In a toy quadcopter this part roofs the battery bay, carries the main board above it and keeps the pull of the power leads off the board's solder joints; 60,000 are needed a year. Taking heights from the top of the bay walls, x from the centreline and y rearward from the craft's centre, it rests on four screw bosses for 2 mm screws at x ±22.3, y -28 and 27, while a battery slides along beneath it. The board, 58 x 62 x 1.2 mm, lies with its underside at 6.6 mm on four rubber dampers of 4 mm bore and 4.4 mm height at x ±24, y -14 and 38, each held down by a 2 mm screw with a 6 mm washer, and two 2 mm silicone leads, 5 mm apart, rise from it at y 35 and run rearward at a height of 14.3 mm, where a user may tug them with 10 N.

The deck must be smooth below and full of small features above. Moulded ABS gives both: the mould parts on the flat underside, and everything else rises from the 1.4 mm plate.

The plate is 55 x 79 mm and reaches all four bosses. Seven slots of 26 x 5 mm open it between bay and board for cooling.

Each damper sits on a 5.8 mm post, and a core of about 4 mm passes up through its bore to its top. The screw tightens on this core, so the rubber is not crushed and stays soft.

A tongue at the rear carries a comb 13 mm wide and 1.6 mm thick. Its two slots narrow from 2 mm to about 1.9 mm and pinch the leads. That squeeze of 0.09 mm grips soft silicone with only about 1 N a lead, so by itself it would let a 10 N tug slip through to the solder joints. Once the leads lie in their slots, a cable tie 2.5 mm wide is therefore drawn tight round each, close against the comb's front, where it cannot pass the slot. A 10 N tug acts 12.9 mm above the plate and would put 129 / 5.5 = 23 MPa into the comb's root alone, so two gussets brace it from behind. The tongue just in front of the comb, 14 mm wide and 1.4 mm thick, has no such help: 10 x 13.6 / 4.6 = 30 MPa, which ABS with a yield strength of about 40 MPa bears in an occasional tug, but which makes it the weakest spot.

CAD program (CadQuery, mm):

```python
"""Bay deck. Heights are measured from the seam between the craft's shells, 5.4 mm above the top of the bay walls."""

from math import radians, tan
import cadquery as cq

DRAFT = 1  # degrees
PILOT_D = 1.6
CLEAR_D = 2.3
PILOT_DEPTH = 7.3
DECK_Z, DECK_T, DECK_HALF, DECK_SPAN = -5.4, 1.4, 27.5, (-37, 42)
DECK_SLOT, DECK_SLOTS = (26, 5), range(-24, 31, 9)  # cooling slots: their size, and y
DECK_SCREWS = [(x, y) for x in (22.3, -22.3) for y in (-28, 27)]
BOARD, BOARD_Y, BOARD_Z = (58, 62, 1.2), 12, 1.2
BOARD_HOLES = [(x, y) for x in (24, -24) for y in (26, -26)]  # from the board's middle, as are the power pads
DAMPER_BORE = 4
DAMPER_FLANGE = 1.6
POST_D = 5.8
XT30 = (10.2, 5.2, 5)  # Amass XT30U, the pair for flying leads: wide, high, pitch
POWER_PADS = (0, 23)
POWER_LEAD_D = 2
COMB, COMB_Y, COMB_LEAD_Z, COMB_FOOT = (13, 1.6, 15.5), 45.3, 8.9, 51  # on the deck; it pinches those leads and, with a tie on each, keeps their pull off the board


def bosses(places, d, root, tip, draft=0.6):
    """Round bosses or core pins from root to tip, d across at the tip."""
    big = d / 2 + abs(tip - root) * tan(radians(draft))
    return cq.Workplane(origin=(0, 0, root)).pushPoints(places).circle(big).extrude(tip - root, taper=draft)


def pilots(places, mouth, floor):
    """Cored holes for screws that form their own thread; they have their size halfway down."""
    return bosses(places, PILOT_D - abs(floor - mouth) * tan(radians(0.6)), mouth, floor)


def plate(wide, long, radius, y):
    """A drafted plate of the deck's thickness with rounded corners, its middle at y."""
    outline = cq.Sketch().rect(wide, long).vertices().fillet(radius)
    return cq.Workplane(origin=(0, y, DECK_Z)).placeSketch(outline).extrude(DECK_T, taper=DRAFT)


POST_TOP = BOARD_Z + BOARD[2] + DAMPER_FLANGE


def on_board(places):
    return [(x, y + BOARD_Y) for x, y in places]


POWER_PINS = [(POWER_PADS[0] + way * XT30[2] / 2, POWER_PADS[1]) for way in (-1, 1)]

top = DECK_Z + DECK_T
wide, thick, high = COMB

deck = plate(2 * DECK_HALF, DECK_SPAN[1] - DECK_SPAN[0], 3, sum(DECK_SPAN) / 2)
deck = deck.union(plate(wide + 1, 2 * (COMB_FOOT - DECK_SPAN[1]), 1, DECK_SPAN[1]))
deck = deck.union(cq.Workplane(origin=(0, COMB_Y, top)).rect(wide, thick).extrude(high, taper=0.6))

for x in (wide / 2 - 1.5, 1.5 - wide / 2):  # gussets
    levels = ((top, COMB_FOOT - 0.5, 0.6), (COMB_LEAD_Z, COMB_Y + 0.3, 0.45))
    wires = [
        cq.Wire.makePolygon(
            [cq.Vector(*p) for p in ((x - w, COMB_Y, z), (x + w, COMB_Y, z), (x + w, y, z), (x - w, y, z))],
            close=True,
        )
        for z, y, w in levels
    ]
    deck = deck.union(cq.Workplane(obj=cq.Solid.makeLoft(wires, True)))

deck = deck.cut(
    cq.Workplane(origin=(0, 0, top + high))
    .pushPoints([(x, COMB_Y) for x, _ in POWER_PINS])
    .rect(POWER_LEAD_D, 2 * thick)
    .extrude(COMB_LEAD_Z - POWER_LEAD_D / 2 - top - high, taper=DRAFT)
)
deck = deck.cut(
    cq.Workplane(origin=(0, 0, top))
    .pushPoints([(0, y) for y in DECK_SLOTS])
    .slot2D(*DECK_SLOT)
    .extrude(-DECK_T, taper=DRAFT)
)
deck = deck.cut(cq.Workplane(origin=(0, 0, DECK_Z)).pushPoints(DECK_SCREWS).circle(CLEAR_D / 2).extrude(DECK_T))

deck = deck.union(bosses(on_board(BOARD_HOLES), POST_D, top, BOARD_Z - DAMPER_FLANGE))
deck = deck.union(bosses(on_board(BOARD_HOLES), DAMPER_BORE - 0.05, BOARD_Z - DAMPER_FLANGE, POST_TOP))  # the screws tighten on these, not on the dampers
deck = deck.cut(pilots(on_board(BOARD_HOLES), POST_TOP, POST_TOP - PILOT_DEPTH))

result = deck
```
